- Holds a camera behind the nose opening of a robot's head, and hides the head's inside from view.
- Datum: centre of the head's sphere, level with its foot; front is -y, z up.
- Head skin: inner radius 313.8. Nose opening 42 wide, 58 high, with round ends, centred at x 0, z 119.
- Camera: a 38 mm cube, 110 g, front face at y -262, lens axis at z 110. The lens is 34 in diameter and 21 long. It has an M4 thread underneath at y -234.
- Carrier plate: top at z 5, with 3.5 mm screws from below at x ±14, y -250.
- Eye tubes on both sides leave x ±64 free.
- The skin is lowered over it from above and must not catch.
- The head turns at 60 degrees/s.
- One piece a year.

Camera stand and light shield could be two pieces, but then the lens would have to be lined up with the opening. Printed as one in PA12, they need no adjustment.

The hood is an upright slot-shaped tube, 50 × 70 outside with 2.5 mm walls. Its inside of 45 × 65 is larger than the opening, so its edge stays hidden. The front is trimmed to radius 312.8, which leaves 1 mm to the skin. It is painted black, so a visitor sees only the lens.

The back wall has a 35 mm hole for the lens. Below it a 4 mm web, 40 wide, runs down to the plate. A 4 mm shelf at z 91 carries the camera, with a 4.5 mm hole for its screw. The foot is 18 deep and 14 high, enough for two 12 mm deep pilots.

The part in CadQuery (millimetres):

```python
"""Nose hood. The black hood behind the nose's slot, on the stand that carries the camera."""

import cadquery as cq

HEAD_R = 315
HEAD_WALL = 1.2
HEAD_ROOM = HEAD_R - HEAD_WALL - 1                 # the face's fittings stay 1 clear of the shell
NOSE_W, NOSE_H, NOSE_Z, LENS_D, LENS_Z, CAMERA_Y, CAMERA_W = 42, 58, 119, 34, 110, -262, 38
HEAD_PLATE_Z = 2
HEAD_PLATE_T = 3
HEAD_FLOOR = HEAD_PLATE_Z + HEAD_PLATE_T
CLEAR = {3: 3.4, 3.5: 3.8, 4: 4.5, 5: 5.5, 6: 6.6, 8: 9, 10: 11}
PILOT = {2.9: 2.3, 3.5: 2.7}


def top(z):
    return cq.Workplane("XY", origin=(0, 0, z))


def front(y):
    """The plane at y that looks forward; its coordinates are x, z."""
    return cq.Workplane("XZ", origin=(0, y, 0))


def block(xs, ys, zs):
    size = [abs(b - a) for a, b in (xs, ys, zs)]
    return cq.Workplane("XY").box(*size).translate((sum(xs) / 2, sum(ys) / 2, sum(zs) / 2))


NOSE_FEET = [(-14, CAMERA_Y + 12), (14, CAMERA_Y + 12)]

shelf = LENS_Z - CAMERA_W / 2

hollow = (
    front(CAMERA_Y - 2)
    .center(0, NOSE_Z)
    .slot2D(NOSE_H + 7, NOSE_W + 3, 90)
    .extrude(HEAD_R + CAMERA_Y)
)

result = (
    front(CAMERA_Y)
    .center(0, NOSE_Z)
    .slot2D(NOSE_H + 12, NOSE_W + 8, 90)
    .extrude(HEAD_R + CAMERA_Y)
    .cut(hollow)
    .intersect(cq.Workplane("XY").sphere(HEAD_ROOM))
    .cut(front(CAMERA_Y).center(0, LENS_Z).circle((LENS_D + 1) / 2).extrude(3))
    .union(block((-20, 20), (CAMERA_Y - 2, CAMERA_Y + 2), (HEAD_FLOOR, shelf)))
    .union(block((-20, 20), (CAMERA_Y, CAMERA_Y + CAMERA_W), (shelf - 4, shelf)))
    .union(block((-20, 20), (CAMERA_Y, CAMERA_Y + 18), (HEAD_FLOOR, HEAD_FLOOR + 14)))
    .cut(top(HEAD_FLOOR).pushPoints(NOSE_FEET).circle(PILOT[3.5] / 2).extrude(12))
    .cut(top(shelf).center(0, CAMERA_Y + 28).circle(CLEAR[4] / 2).extrude(-4))
)
```
